- Hinge pin of a truck's steering handle, which a person swings through 75°.
- Passes through two fixed steel ears with 12 mm reamed holes; their outer faces are 101 apart.
- Between them turn the handle's two lugs, each 6 thick with a 12.04 mm bush. Each lug's middle is 8.5 from the middle of its ear.
- Worst load: 5.5 kN across the pin, shared by both sides, when someone leans on the handle at its stop.
- A fitter must be able to take it out from either side with hand tools.
- 200 a year, indoors.

Each side carries 2.75 kN at 8.5 mm, so the pin is bent with 23 N m. At 12 mm in diameter that is about 140 MPa. C45 bright bar takes this with a good reserve and needs no hardening, as the bushes do the wearing.

The pin is ground to 11.96. It slides through ears and bushes by hand, yet has little play to feel at the grips.

Both ends have a circlip groove, 11.5 at its root and 1.1 wide. With 101.4 between the grooves and clips 1 thick there is 0.6 mm of end play: 0.4 over the ears and 0.1 in each groove. With a clip at each end and no head, the pin can be pushed out either way.

The overall length is 109.4, which leaves 2.9 mm of steel outside each groove so that its edge doesn't break away. The ends have 0.8 mm chamfers to find the bushes.

The part in FreeCAD (millimetres):

```python
"""Pivot pin."""

import FreeCAD as App
import Part
from FreeCAD import Vector

YOKE_T = 8
YOKE_GAP = 85
PIVOT_D = 12


def ends(part):
    """The outer edges of a turned piece's two end faces."""
    faces = [f for f in part.Faces if isinstance(f.Surface, Part.Plane)]
    faces.sort(key=lambda f: f.CenterOfMass.z)
    return faces[0].OuterWire.Edges + faces[-1].OuterWire.Edges


def groove(z, width, root, d):
    """A turned groove from z upward."""
    base = Vector(0, 0, z)
    outer = Part.makeCylinder(d - root / 2, width, base)
    return outer.cut(Part.makeCylinder(root / 2, width, base))


CIRCLIPS = {6: (5.7, 0.7, 1.3, 2.7), 8: (7.6, 0.8, 1.5, 3.2), 12: (11.5, 1, 1.8, 3.3), 16: (15.2, 1, 2.2, 3.7), 20: (19, 1.2, 2.6, 4), 25: (23.9, 1.2, 3, 4.4), 30: (28.6, 1.5, 3.5, 5), 40: (37.5, 1.75, 4.4, 6)}  # DIN 471: groove, thickness, width, lug
YOKE_GRIP = YOKE_GAP + 2 * YOKE_T + 0.4
d = PIVOT_D
grip = YOKE_GRIP
play = 0.04

root, thick = CIRCLIPS[d][:2]
length = grip + 2 * thick + 6
pin = Part.makeCylinder((d - play) / 2, length, Vector(0, 0, -length / 2))
pin = pin.makeChamfer(0.8, ends(pin))
for z in (grip / 2, -grip / 2 - thick - 0.1):
    pin = pin.cut(groove(z, thick + 0.1, root, d + 1))

result = pin
Part.show(result)
```
